In a motorcycle shock absorber, the spring's force must pass from its rod end into the rod eye. This part does that, and a workshop must be able to remove it while the eye stays screwed on.

Datum: the face towards the spring. Positive is towards the eye.
- An M12 jam nut, 18 mm across flats and 6 mm thick, lies from 0 to +6 mm, against the eye's shank. The M12 rod thread passes through.
- A cup with a 42 mm bore and a 59 mm flange lies on the datum and must be centred. Its inner edge has a 2.5 mm radius.
- The spring, 47 mm inside and 71 mm outside, pushes on that flange with up to 8.5 kN.
- A foam stop, 41.5 mm across, bears at −4 mm with 1.5 kN.
- For removal, spring, cup and foam can be pressed back 12 mm.
- Outdoor use; 50,000 a year.

Removal past a fixed eye calls for an open slot, and the spring's force can then do the holding. The slot is 12.5 mm wide, so it passes the 12 mm rod but not the nut. A 21.5 mm pocket, 6 mm deep, takes the nut's 20.8 mm corners and stops the retainer from sliding out. Pushed back 7 mm, it is free.

A 41.6 mm pilot, 4 mm long, centres the cup and forms the floor under the nut. Its 2 mm root radius clears the cup's edge. The rim is 58 mm across and 3 mm thick, and a 3 mm cone stiffens it towards the nut.

The slot weakens the ring; I estimate 305 MPa at 8.5 kN, still to be tested. So the steel is 23MnB4, cold formed, pierced, slotted, hardened, tempered and zinc plated. The rim supports only the inner half of the spring's wire, which I accept.

CAD program (CadQuery, mm):

```python
"""Retainer. Carries the spring on its rim and the bump stop on its pilot. Pushed off the jam nut, it slips out sideways."""

import math

import cadquery as cq

EDGE = 0.5
JAM_H = 6
RETAINER_D = 58  # 59 would overload the header
RETAINER_T, CONE_H, CONE_TOP_D, CONE_FOOT_D, CONE_R = 3, 3, 30, 48, 6
PILOT_D, PILOT_H, PILOT_R = 41.6, 4, 2  # the pilot centres the cup
POCKET_D, SLOT_W = 21.5, 12.5  # the slot passes the rod, but not the jam nut in the pocket


def corners(*points):
    """A filter for the corners of a half section at those points."""
    return lambda v: any(math.hypot(v.X - x, v.Y - y) < 1e-3 for x, y in points)


def retainer_form():
    """The retainer before it is pierced and slotted."""
    pocket, pilot, rim, top = POCKET_D / 2, PILOT_D / 2, RETAINER_D / 2, RETAINER_T + CONE_H
    foot, crown = (CONE_FOOT_D / 2, RETAINER_T), (CONE_TOP_D / 2, top)
    half = (
        cq.Sketch()
        .polygon([(0, -PILOT_H), (pilot, -PILOT_H), (pilot, 0), (rim, 0), (rim, RETAINER_T), foot,
                  crown, (pocket, top), (pocket, top - JAM_H), (0, top - JAM_H), (0, -PILOT_H)])
        .vertices().filter(corners(foot, crown)).fillet(CONE_R).reset()
        .vertices().filter(corners((pilot, 0))).fillet(PILOT_R).reset()
        .vertices().filter(corners((rim, 0), (rim, RETAINER_T), (pilot, -PILOT_H),
                                   (pocket, top), (pocket, top - JAM_H))).fillet(EDGE).reset()
    )
    return cq.Workplane("XZ").placeSketch(half).revolve(360, (0, 0, 0), (0, 1, 0))


slot = (
    cq.Workplane("XY")
    .center(RETAINER_D / 2, 0)
    .slot2D(RETAINER_D + SLOT_W, SLOT_W)
    .extrude(RETAINER_D, both=True)
)

result = retainer_form().cut(slot)
```
